A stainless M6 × 0.75 screw tunes a vacuum capacitor by drawing this part up and down 9 mm, against a steady pull of 200 N and up to 800 N when the motor stalls at a stop. It is carried by a sleeve, 19.98 mm outside, with an M12 × 1 thread 17.5 mm deep from its end face. Its height there must be adjustable from above at assembly and then locked, with the stop face for downward travel nominally 1.5 mm above the sleeve's end. That face lands on a ring of 20.6 to 22.97 mm diameter; upward, three flat-ended M2.5 screws on a 21 mm circle, 12.5 mm above that ring, stop it. The housing bore is 24.4 mm, oil is present, the temperature reaches 125 °C, and 3,000 are needed each year.

Bronze against a stainless screw won't gall and keeps its oil film, so the nut is turned from CuSn12 bar.

Its flange is 23.5 mm across and 3.5 mm thick. It covers the lower stop ring and the three screw ends, and clears the housing by 0.45 mm all round. One flange thus serves both stops.

Below it an M12 × 1 shank reaches 15.5 mm down, so the inner M6 thread is 19 mm long in all. The shank's fine pitch makes the height adjustable. Two 2.05 mm holes in the flange take a pin spanner, and two M2.5 threaded holes on a 16 mm circle take lock screws that jam against the sleeve's end.

A 10.5 mm neck under the flange gives the thread its run-out. It is the smallest section in tension: 58 mm² around the M6 thread, or (800 + 200) / 58 = 17 N/mm² when a stall adds to the pull. The flange works harder, as it bends between the neck and the middle of the lower stop ring, 5.6 mm further out: 1,000 × 5.6 / (π × 10.5 × 3.5² / 6) = 83 N/mm². CuSn12 yields at about 140, so it holds.

CAD program (build123d, mm):

```python
"""Nut. The flange lies on z = 0 and meets both stops."""

from build123d import *

EDGE, THREAD_LEAD = 0.3, 0.7  # broken edges, and the chamfer that starts a thread
NUT_THREAD = 12
NUT_L = 15.5
NUT_NECK_D = 10.5
NUT_NECK_L = 2.5
FLANGE_D, FLANGE_T = 23.5, 3.5
SET_THREAD, SET_PITCH = 2.5, 0.45  # lock and stop screws, ISO 4026
LOCK_CIRCLE = 16
LOCK_N = 2
SPANNER_HOLE = SET_THREAD - SET_PITCH  # between the lock screws, for a 2 mm pin spanner
SCREW_THREAD = 6


def disc(d, z0, z1, mode=Mode.ADD):
    """Adds a round boss to the part that is being built, or cuts a bore in it."""
    with Locations((0, 0, (z0 + z1) / 2)):
        Cylinder(d / 2, abs(z1 - z0), mode=mode)


def rims(part, z, *diameters):
    """The round edges of these diameters at height z."""
    circles = part.edges().filter_by(GeomType.CIRCLE).filter_by_position(Axis.Z, z - 0.01, z + 0.01)
    return [e for e in circles if any(abs(2 * e.radius - d) < 0.01 for d in diameters)]


with BuildPart() as nut:
    disc(FLANGE_D, 0, FLANGE_T)
    disc(NUT_NECK_D, -NUT_NECK_L, 0)
    disc(NUT_THREAD, -NUT_L, -NUT_NECK_L)
    chamfer(rims(nut, -NUT_L, NUT_THREAD), THREAD_LEAD)
    chamfer(rims(nut, FLANGE_T, FLANGE_D), EDGE)
    Hole(SCREW_THREAD / 2)
    with PolarLocations(LOCK_CIRCLE / 2, LOCK_N):
        disc(SET_THREAD, 0, FLANGE_T, Mode.SUBTRACT)
    with PolarLocations(LOCK_CIRCLE / 2, LOCK_N, 180 / LOCK_N):
        disc(SPANNER_HOLE, 0, FLANGE_T, Mode.SUBTRACT)

result = nut.part
```
